- A finger lifts this to roll back the domed lid of a butter dish; leaves and scrolls in classic silver style.
- Datum: dome centre, on the pivot axis; front is outward, z up.
- Dome: 49.5 mm radius, plain up to z = 26, mass 69 g, centred 22.5 mm above the axis.
- Dish rim: top at z = −4.5, radius 63.5 mm. At least 10 mm of finger room above it.
- The handle's weight must keep the lid shut on a 10 degree slope, with no catch.
- Opened 167 degrees, it comes down behind the dish and must not touch the rim, which has a slot there from radius 45 to 55 mm.
- Stay within 85 mm of the datum for the box.
- Load: 10 N at the tip.
- 20,000 a year; polished by hand.

Here weight is useful, so zinc suits: it is dense, and die casting gives the ornament free of handwork. Copper plating prepares it for solder and silver.

Two reeded wings, 40 mm over their scrolls, follow the dome with a 0.05 mm solder gap. Below them an apron of leaves reaches down to z = 0.5. It adds bonding area and brings the casting to about 16 g. The lid's centre of mass then lies ahead of the axis by an angle whose tangent is (16 × 52) / (69 × 22.5 + 16 × 11) = 0.48, roughly 25 degrees and well over the 10 needed.

The tongue reaches 71 mm from the axis and passes 12 mm above the rim. It is 3.4 mm thick under a raised spine; 10 N at its tip gives about 11 MPa where it is 8.6 mm wide, before counting the spine.

A tapered pocket cores the thick knot from below.

CAD program (CadQuery, mm):

```python
"""Handle."""

import math

import cadquery as cq

DOME_R = 49.5
SOLDER = 0.05  # gap in a soldered seam
WING_Z, WING_ANGLE = 13, 19
REEDS = [(48, 1.4, 2.8), (49.5, 1.1, 2.7), (50.8, 1.1, 2.5), (52.2, 1.1, 2.1)]  # radius, half width, half height
LOBES = [  # across, reach, heading, length, girth
    (16.5, 46.2, 20, 9, 6.4),  # scroll at the wing's end
    (11.5, 50.6, 55, 6, 4.8),  # curled leaf
    (14, 50.3, 45, 5.5, 2.6),  # leaf tips
    (8.5, 51.7, 50, 5.5, 2.8),
    (3.8, 49.6, 0, 8.5, 6.4),  # knot
    (3, 53.2, -30, 5, 4.2),
    (0, 48.6, 0, 9, 7.2),
]
APRON = [(0, 12.5), (4.5, 12.5), (9, 12), (13.5, 11), (18, 9)]  # degrees round, length
APRON_REACH, APRON_GIRTH = 50, 6.4  # its weight keeps the lid shut for the first 25 degrees
TONGUE = [(51, WING_Z, 12), (54, WING_Z, 11), (57.5, 12.4, 8.6), (61, 11.2, 7.4), (65, 9.5, 7), (68.5, 10.5, 7)]  # reach, height, width
TONGUE_T, SPINE_W, SPINE_H, SPINE_FLANK = 3.4, 3.8, 2.2, 75
LEAF_REACH, LEAF_Z, LEAF_SLOPE, LEAF_L, LEAF_W = 57.5, 13.7, 14, 7, 3
TIP_D, TIP_W, ROLL_OUT, ROLL_UP, ROLL_D, ROLL_W = 5, 7.5, 0.6, 1, 3.4, 5.8
POCKET_REACH, POCKET_R, POCKET_TOP = 52.5, 2.2, 1.4
ORIGIN, X_AXIS, Z_AXIS = (0, 0, 0), (1, 0, 0), (0, 0, 1)


def lobe(length, girth):
    """An egg along Y, for leaves and scrolls."""
    return (
        cq.Workplane("YZ")
        .moveTo(-length / 2, 0)
        .ellipseArc(length / 2, girth / 2, 180, 360)
        .close()
        .revolve(360, (0, 0), (1, 0))
    )


def knot_pocket():
    # cores out the knot from below
    return cq.Workplane(obj=cq.Solid.makeCone(POCKET_R, POCKET_TOP, WING_Z, cq.Vector(0, -POCKET_REACH, 0)))


# apron: leaves that lie on the dome under the wings
handle = cq.Workplane("XY")
for turn, length in APRON:
    leaf = lobe(2 * length, APRON_GIRTH).rotate(ORIGIN, X_AXIS, 90).translate((0, -APRON_REACH, WING_Z))
    for way in {turn, -turn}:
        handle = handle.union(leaf.rotate(ORIGIN, Z_AXIS, way))
handle = handle.intersect(cq.Workplane("XY").box(200, 200, WING_Z, centered=(True, True, False)))

# wings: reeds that follow the dome, with a knot between them and scrolls at their ends
reeds = cq.Sketch()
for radius, wide, high in REEDS:
    reeds = reeds.push([(radius, WING_Z)]).ellipse(high, wide, 90)
wings = cq.Workplane("XZ").placeSketch(reeds.clean()).revolve(2 * WING_ANGLE, (0, 0), (0, 1))
handle = handle.union(wings.rotate(ORIGIN, Z_AXIS, -90 - WING_ANGLE))
for across, reach, heading, length, girth in LOBES:
    for side in (1, -1) if across else (1,):
        handle = handle.union(
            lobe(length, girth).rotate(ORIGIN, Z_AXIS, side * heading).translate((side * across, -reach, WING_Z))
        )

# tongue, with its spine, leaf and rolled tip
tongue = [
    cq.Workplane("XZ", origin=(0, -reach, height)).ellipse(TONGUE_T / 2, width / 2, rotation_angle=90).val()
    for reach, height, width in TONGUE
]
handle = handle.union(cq.Workplane(obj=cq.Solid.makeLoft(tongue)))
spine_top = SPINE_W / 2 - SPINE_H / math.tan(math.radians(SPINE_FLANK))
spine = [
    cq.Workplane("XZ", origin=(0, -reach, height))
    .polyline([(-SPINE_W / 2, 0), (SPINE_W / 2, 0), (spine_top, SPINE_H), (-spine_top, SPINE_H)])
    .close()
    .val()
    for reach, height, _ in TONGUE
]
handle = handle.union(cq.Workplane(obj=cq.Solid.makeLoft(spine)))
handle = handle.union(
    lobe(LEAF_L, LEAF_W).rotate(ORIGIN, X_AXIS, LEAF_SLOPE).translate((0, -LEAF_REACH, LEAF_Z))
)
reach, height, _ = TONGUE[-1]
handle = handle.union(lobe(TIP_W, TIP_D).rotate(ORIGIN, Z_AXIS, 90).translate((0, -reach, height)))
handle = handle.union(
    lobe(ROLL_W, ROLL_D).rotate(ORIGIN, Z_AXIS, 90).translate((0, -reach - ROLL_OUT, height + ROLL_UP))
)

handle = handle.cut(cq.Workplane("XY").sphere(DOME_R + SOLDER))
handle = handle.cut(knot_pocket())

result = handle
```
